The base of a switch's hand lever, bolted to the front of a cabinet panel.

- Panel: two M8 bolts, 90 mm apart, with a 15 x 60 mm slot midway between them.
- Two upright cheeks, 3 mm thick, 66 mm long and 12.8 mm apart, are fixed to the base at its middle. They hold the lever's pivot 17 mm above the base's front face.
- The lever's discs, 32.5 mm in radius and 12 mm across the pair, turn round that pivot and dip through base and panel.
- The base also stops the lever. At each end of travel a flat on the 6 mm thick arm lands on it, reaching 32.3 mm from the middle, with 1.5 kN.
- Worst pull on one bolt: 2 kN, when 250 N at the handle's end meets seized switch blades.
- An earth lead needs a small screw.
- 4,000 a year, with no die.

Everything here lies in one plane, so the base is a flat 30 x 125 mm piece of 3 mm S355, laser-cut, welded to the cheeks and zinc-plated.

The slot does two jobs. Its width equals the gap between the cheeks, 12.8 mm, which clears the discs. Its length is set from both sides: at the base's face the discs are 55.4 mm long, and the arm's flats reach 32.3 mm from the middle. At 58 mm the discs pass with 1.3 mm at each end, and 3.3 mm of solid metal is left for the arm to land on. That is 20 mm², or 75 MPa at 1.5 kN.

A width of 30 mm leaves 5.6 mm beside each cheek for a fillet weld. Between bolt head and cheek the sheet bends with 2000 x 5.5 / 45 mm³ = about 245 MPa, which is over the 235 MPa at which S235 yields. S355 carries it at the same 3 mm.

The earth lead's M5 screw sits beyond the lower panel bolt. Between bolt and cheek its centre would be only 4 mm from the end of the cheek, too close for a 9.5 mm head or the lead's lug. So the base reaches 15 mm farther at its lower end than at its upper, with a 5.5 mm hole on its centre line, 62 mm from the middle of the slot. There a washer or lug 10 mm across stays 4 mm clear of the M8 bolt's 16 mm washer. The panel would leave no room for a nut, so its designer is asked for a 5.5 mm hole too, 62 mm below the middle of the panel's slot. The screw passes through both, and lug and nut go behind the panel.

CAD program (CadQuery, mm):

```python
"""Drive base."""

import cadquery as cq

M8_HOLE = 9
BASE_W, BASE_H, BASE_T, BASE_CORNER, BASE_HOLES, BASE_SLOT = 30, 125, 3, 4, 90, 58  # S355; S235 would yield
EARTH_END = 15  # the lower end reaches this much farther, for the earthing screw
SMALL_HOLE, SMALL_HOLE_AT = 5.5, (0, -62)  # M5, through the panel too
CHEEK_GAP = 12.8

base = (
    cq.Workplane("XY")
    .center(0, -EARTH_END / 2)
    .rect(BASE_W, BASE_H)
    .extrude(BASE_T)
    .edges("|Z")
    .fillet(BASE_CORNER)
)
base = base.cut(cq.Workplane("XY").rect(CHEEK_GAP, BASE_SLOT).extrude(BASE_T))
base = (
    base.cut(
        cq.Workplane("XY")
        .rarray(1, BASE_HOLES, 1, 2)  # M8 bolts to the cabinet's front panel
        .circle(M8_HOLE / 2)
        .extrude(BASE_T)
    )
    .cut(
        cq.Workplane("XY")
        .pushPoints([SMALL_HOLE_AT])  # for an earthing screw
        .circle(SMALL_HOLE / 2)
        .extrude(BASE_T)
    )
)

result = base
```
